A motor driver chip on a small robot car gives off up to 4 W in steady driving, in still room air at 25 °C, with no fan. Keep its junction below 150 °C. One per car, 20,000 a year.

Datum: the chip's cooling face at board level, x toward the chip, z up. The chip is 20 mm wide and 4.6 mm thick. Its 1.6 mm tab has a screw hole at z 17.8 and takes an M3 x 6 screw from the chip's side.

The sink stands on the board and must hold itself there: the board has two 2.2 mm plated holes at x -1.9, y ±9.6, for 2 mm solder pins with a 2.2 mm knurl, which go 5 mm up into the sink. A battery box stands at x -19, and tall capacitors begin at x 11.

One constant section with fins suits an extrusion: saw it to length, then drill and tap. 6063 extrudes well and conducts well, and black anodising helps it radiate.

The section is 23 mm wide. Four fins reach 10 mm back from the chip's face, and two wings run 5.7 mm forward beside the chip. At 25 mm high it has about 29 cm² of surface. At 15 W/m²K, 4 W raises it by about 92 K, to 117 °C. The junction will be somewhat hotter, so this needs measuring.

Nothing covers the sink, and at 117 °C it burns a finger: metal does so at a brief touch from about 70 °C, 47 K less. So the battery lid's designer is asked for a hot-surface sign at least 10 mm high on top of the lid, beside the sink, and the kit's instructions must tell the user to switch off and wait ten minutes before reaching in. Neither the sign nor this warning exists yet, and the kit should not be made without them.

The base is 2.5 mm thick, too thin for a good M3 thread. Between the middle fins it grows to 4.5 mm, which takes the 4.4 mm of screw that passes the tab.

The pin holes are 2.05 mm, so the knurl grips, and 6 mm deep. They leave 0.9 mm of metal to the chip's face. The outer fins carry small ridges.

CAD program (FreeCAD, mm):

```python
"""Heat sink."""

import FreeCAD as App
import Part
from FreeCAD import Vector

SINK_W = 23
SINK_H = 25
SINK_BASE = 2.5
SINK_FINS = 10
SINK_WINGS = 5.7
FIN_T = 1.2
FIN_PITCH = 6.8
SINK_PIN_HOLE = 2.05
SINK_PIN_IN = 5
SINK_RIDGES, RIDGE_PITCH, RIDGE_H = 5, 1.1, 0.25
SINK_BOSS = 4.5  # the base between the middle fins, for the chip screw's thread
SINK_PINS = [(-1.9, s * 9.6) for s in (1, -1)]
CHIP_HOLE_Z = 17.8


def sink_section():
    """The extruded section: the chip's face is x = 0, between two wings; four fins point back, the outer ones ridged."""
    edge, fin = SINK_W / 2, FIN_T / 2
    points = [(0, edge - FIN_T), (SINK_WINGS, edge - FIN_T), (SINK_WINGS, edge), (-SINK_BASE, edge), (-SINK_BASE - 1.3, 1.5 * FIN_PITCH + fin)]
    for k in range(SINK_RIDGES, 0, -1):
        points += [(k * RIDGE_PITCH - SINK_FINS + along, 1.5 * FIN_PITCH + fin + out) for along, out in ((0, 0), (-0.3, RIDGE_H), (-0.6, 0))]
    points += [(-SINK_FINS, 1.5 * FIN_PITCH + fin), (-SINK_FINS, 1.5 * FIN_PITCH - fin), (-SINK_BASE - 1.5, 1.5 * FIN_PITCH - fin), (-SINK_BASE, FIN_PITCH + 0.2)]
    points += [(-SINK_BASE, FIN_PITCH / 2 + fin + 0.2), (-SINK_FINS, FIN_PITCH / 2 + fin), (-SINK_FINS, FIN_PITCH / 2 - fin), (-SINK_BOSS, FIN_PITCH / 2 - fin - 0.2)]
    return points + [(x, -y) for x, y in points[::-1]]


points = [Vector(x, y, 0) for x, y in sink_section()]
sink = Part.Face(Part.makePolygon(points + points[:1])).extrude(Vector(0, 0, SINK_H))

holes = [Part.makeCylinder(SINK_PIN_HOLE / 2, SINK_PIN_IN + 1, Vector(x, y, 0)) for x, y in SINK_PINS]
holes.append(Part.makeCylinder(1.5, 2 * SINK_BOSS, Vector(-SINK_BOSS, 0, CHIP_HOLE_Z), Vector(1, 0, 0)))
for hole in holes:
    sink = sink.cut(hole)

result = sink
Part.show(result)
```
